A crank pushes a link through a ball-jointed rod end. This ring holds the ball off the crank, and an M10 bolt clamps ball, ring and crank together with 20 kN.

- Ball: 14 mm wide, with flat end faces of 12.8 mm diameter round a 10 mm bore.
- Bolt: plain 10 mm shank.
- The crank's end, round the bolt, has a radius of 14 mm.
- A cap stands 2.5 mm high on the crank's face, on the crank's own axis. Once a turn the link's lock nut, 18.5 mm across its corners and centred on the ball's middle plane, passes over it and must not touch.
- The ring must not yield or settle, or the bolt will loosen.
- Seven go into each figure, three of them on cranks and the rest on levers and plates: 280 a year.

The ball's flat face is the problem. Between 12.8 mm outside and a 10.1 mm bore there are only about 50 mm², so 20 kN presses on it with 400 MPa. Soft steel would be dented there, so I turn the ring from C45 and harden it to 40 HRC.

For the same reason the bore has sharp edges. A 0.5 mm chamfer would cut the contact to about 33 mm² and raise the pressure to 600 MPa. Only the outer edges are chamfered.

The length is 6 mm. The link's middle then lies 6 + 7 = 13 mm over the crank, and the nut's corner reaches down to 3.8 mm, which clears the 2.5 mm cap by 1.3 mm. A ring 4 mm long would let the nut strike it.

The outside is 20 mm, which stays within the crank's 28 mm end and spreads the load there to about 100 MPa.

CAD program (CadQuery, mm):

```python
"""Spacer M10. Hardened to 40 HRC. Its bore has no chamfer, so that the ball's whole face bears on it."""

import cadquery as cq

SPACERS = {"Spacer M10": (10, 6), "Spacer M8": (8, 7), "Long spacer": (8, 17)}  # thread, length
SHANK_PLAY = 0.1
LEAD_IN = 0.5

name = "Spacer M10"

thread, length = SPACERS[name]
result = (
    cq.Workplane("XY")
    .circle(thread)
    .extrude(length)
    .edges("%CIRCLE")
    .chamfer(LEAD_IN)
    .faces(">Z")
    .workplane()
    .hole(thread + SHANK_PLAY)
)
```
